- Floor of a small quadcopter's body. It carries the electronics above and the battery below.
- Datum: centre of the aircraft, x left, y aft, in mm.
- Four frame blocks stand on it, with M3 threads at (±9.4, ±89.1) and (±52.8, ±13.8).
- Board stack: M3 at (±15.25, ±15.25). Video unit: M2 at (±12.75, −78.05 and −52.55).
- Camera cheeks: M2.5 at (±12, −104.2). Tail housing: M2 at (±14.2, 103.5); it ends at y = 118.5.
- Side walls stand on top with 2.7 mm pegs, 1.2 mm long, at (±20.7, ±81.7) and (±49.1, ±24.9).
- The battery lies against a 1.5 mm rubber pad taped to the underside, held by two 20 mm straps. In a hard climb it pulls down with 27.5 N.
- Soldered power leads lie close above.
- 400 a year.

Bare power joints above and a battery below call for an insulator, so the plate is 3 mm phenolic laminate, at half the weight of aluminium. As a beam between the end blocks, 178 mm apart, it sees 27.5 × 178 / 4 = 1,224 N mm. At mid-length about 84 mm of width remains between the windows, which gives roughly 10 MPa, a small part of what the laminate bears.

All twenty screw holes are countersunk from below, so no head touches the battery. The eight peg holes are blind, 3 mm wide and 1.5 mm deep. They are cut from above; then the plate is turned over on two dowels, countersunk and routed to its outline.

The outer four strap slots are 22 × 3 mm and give a 20 mm strap 2 mm of play. Four more slots lie nearer the middle. Six triangular windows take out weight between the screw rows. There is also a 9 mm centre hole and a 20 × 12 mm window at the tail.

The model, in build123d:

```python
"""Bottom plate; z = 0 is its underside.

Each motor arm is a pair of trusses bolted to two of the frame blocks, so the blocks' screws are placed from the motor's axis.
"""

from math import atan2, cos, degrees, radians, sin
from build123d import *

MOTOR_X, MOTOR_Y = 116, 100.5
PLATE_T = 3
TRUSS_H = 20
Z_BASE = 11.5
Z_FLOOR = Z_BASE + PLATE_T
Z_CEIL = Z_FLOOR + TRUSS_H
M2_CLEAR, M25_CLEAR, M3_CLEAR = 2.2, 2.7, 3.2
SINK = {2: 4.5, 2.5: 5.6, 3: 6.7}  # ISO 10642 heads
ARM_ANGLE, ARM_SPREAD = 30, 20
TRUSS_OFF = 10.3  # motor axis to a truss's inner face
ROOT_T = 6
ROOT_POST = -107
KNEE, HIP, FLANK_END = (36, 43.5), (54.5, 24.5), (21, 93)
WAIST_X = 61
WAIST = [(*KNEE, 3), (*HIP, 3), (62.5, 22), (65.5, 19.5), (WAIST_X, 14, 2)]
NOSE_Y = -108
TAIL_Y = 118.5
PLATE_NOSE = [(16.5, NOSE_Y)]
PLATE_TAIL = [(15.3, 114.5), (13.3, TAIL_Y)]
CORNER_R = 1.1
STRAP_X, STRAP_W, STRAP_SLOTS = 22.5, 3, [(6, 26), (29, 51)]  # the outer four take two 20 mm battery straps
SIDE_WINDOW = [(33.5, -17), (48, 0), (33.5, 17)]
END_WINDOW = [(-9.5, 61.5), (9.5, 61.5), (0, 84)]
PAD_WINDOW = [(-10, 30), (10, 30), (0, 51)]
CENTRE_HOLE = 9
TAIL_WINDOW, TAIL_WINDOW_Y = (20, 12), 104
PEG_HOLE = 3
PEG_IN = 3.6
PEG_FLANK = 41
PEG_FACET = 22.5
PEG_SEAT = 1.5
TAIL_SCREW = (14.2, 103.5)
CAMERA_Y = -138
CHEEK_X = 14.5
CHEEK_POST_T = 5
CHEEK_SCREW = 33.8
STACK_PITCH = 30.5
VIDEO_Y = -65.3
VIDEO_PITCH = 25.5
CUT = Mode.SUBTRACT


def outline(points, radius=0):
    """A polygon with round corners; a third number is that corner's own radius."""
    with BuildSketch() as shape:
        area = sum(a[0] * b[1] - a[1] * b[0] for a, b in zip(points, points[1:] + points[:1]))
        Polygon(*[p[:2] for p in (points if area > 0 else points[::-1])], align=None)
        for x, y, *own in points:
            if r := own[0] if own else radius:
                fillet(shape.vertices().sort_by_distance((x, y, 0))[0], r)
    return shape.sketch


def both_sides(half):
    return half + [(-x, *rest) for x, *rest in half[::-1]]


def fore(points):
    return [(x, -y, *rest) for x, y, *rest in points]


def prism(shape, start, end, plane=Plane.XY, mode=Mode.ADD):
    """Extrudes a sketch between two heights over a plane."""
    return extrude(plane.offset(start) * shape, amount=end - start, dir=plane.z_dir, mode=mode)


def rod(d, start, end, at=((0, 0),), plane=Plane.XY, mode=Mode.ADD):
    with BuildSketch() as discs:
        with Locations(*at):
            Circle(d / 2)
    return prism(discs.sketch, start, end, plane, mode)


def square(pitch, y=0):
    return [(sx * pitch / 2, y + sy * pitch / 2) for sx in (-1, 1) for sy in (-1, 1)]


ARMS = {"front left": (1, -1), "front right": (-1, -1), "rear right": (-1, 1), "rear left": (1, 1)}
FLANK_ANGLE = degrees(atan2(FLANK_END[1] - KNEE[1], FLANK_END[0] - KNEE[0]))
FACET_ANGLE = degrees(atan2(KNEE[1] - HIP[1], KNEE[0] - HIP[0]))
FLANK = Plane(Rot(0, 0, FLANK_ANGLE))  # from the knee: x along the wall, y inward
FACET = Plane(Rot(0, 0, FACET_ANGLE))
PEGS = [tuple(FLANK.from_local_coords((PEG_FLANK, PEG_IN)))[:2], tuple(FACET.from_local_coords((-PEG_FACET, PEG_IN)))[:2]]


def arm(sx, sy):
    """On the motor seat, x outward along the arm's middle line."""
    return Pos(sx * MOTOR_X, sy * MOTOR_Y, Z_CEIL) * Rot(0, 0, degrees(atan2(sy * sin(radians(ARM_ANGLE)), sx * cos(radians(ARM_ANGLE)))))


def leg(side):
    """Within an arm: x along the truss on that side."""
    return Rot(0, 0, -side * ARM_SPREAD)


def on_leg(side, along, off, z=0):
    return (leg(side) * Pos(along, side * off, z)).position


def root_point(side, along, off):
    """A point by the rear left crosswise (1) or diagonal (-1) truss."""
    return (arm(1, 1) * Pos(on_leg(side, along, off))).position


POSTS = [(sx * p.X, sy * p.Y) for p in (root_point(side, ROOT_POST, TRUSS_OFF - ROOT_T / 2) for side in (1, -1)) for sx, sy in ARMS.values()]
CHEEK_POSTS = [(sx * (CHEEK_X - CHEEK_POST_T / 2), CAMERA_Y + CHEEK_SCREW) for sx in (1, -1)]
PEG_HOLES = [(sx * (KNEE[0] + x), sy * (KNEE[1] + y)) for x, y in PEGS for sx, sy in ARMS.values()]
TAIL_SCREWS = both_sides([TAIL_SCREW])


def plate_outline(tail):
    flank = [(*FLANK_END, 3)]
    return outline(both_sides(PLATE_NOSE + fore(flank + WAIST) + WAIST[::-1] + flank + tail), CORNER_R)


BASE_SCREWS = {3: POSTS + square(STACK_PITCH), 2.5: CHEEK_POSTS, 2: square(VIDEO_PITCH, VIDEO_Y) + TAIL_SCREWS}
CLEAR = {2: M2_CLEAR, 2.5: M25_CLEAR, 3: M3_CLEAR}

with BuildPart() as plate:
    prism(plate_outline(PLATE_TAIL), 0, PLATE_T)
    with BuildSketch() as windows:
        for half_turn in (0, 180):
            for points in (SIDE_WINDOW, END_WINDOW, PAD_WINDOW):
                add(outline(points, CORNER_R), rotation=half_turn)
        for sx, sy in ARMS.values():
            for y0, y1 in STRAP_SLOTS:
                with Locations((sx * STRAP_X, sy * (y0 + y1) / 2)):
                    RectangleRounded(STRAP_W, y1 - y0, CORNER_R)
        with Locations((0, TAIL_WINDOW_Y)):
            RectangleRounded(*TAIL_WINDOW, CORNER_R)
        Circle(CENTRE_HOLE / 2)
    extrude(windows.sketch, amount=PLATE_T, mode=CUT)
    for d, places in BASE_SCREWS.items():
        with Locations(*[Pos(*p) * Rot(180, 0, 0) for p in places]):
            CounterSinkHole(CLEAR[d] / 2, SINK[d] / 2, counter_sink_angle=90)
    rod(PEG_HOLE, PLATE_T - PEG_SEAT, PLATE_T, PEG_HOLES, mode=CUT)

result = plate.part
```
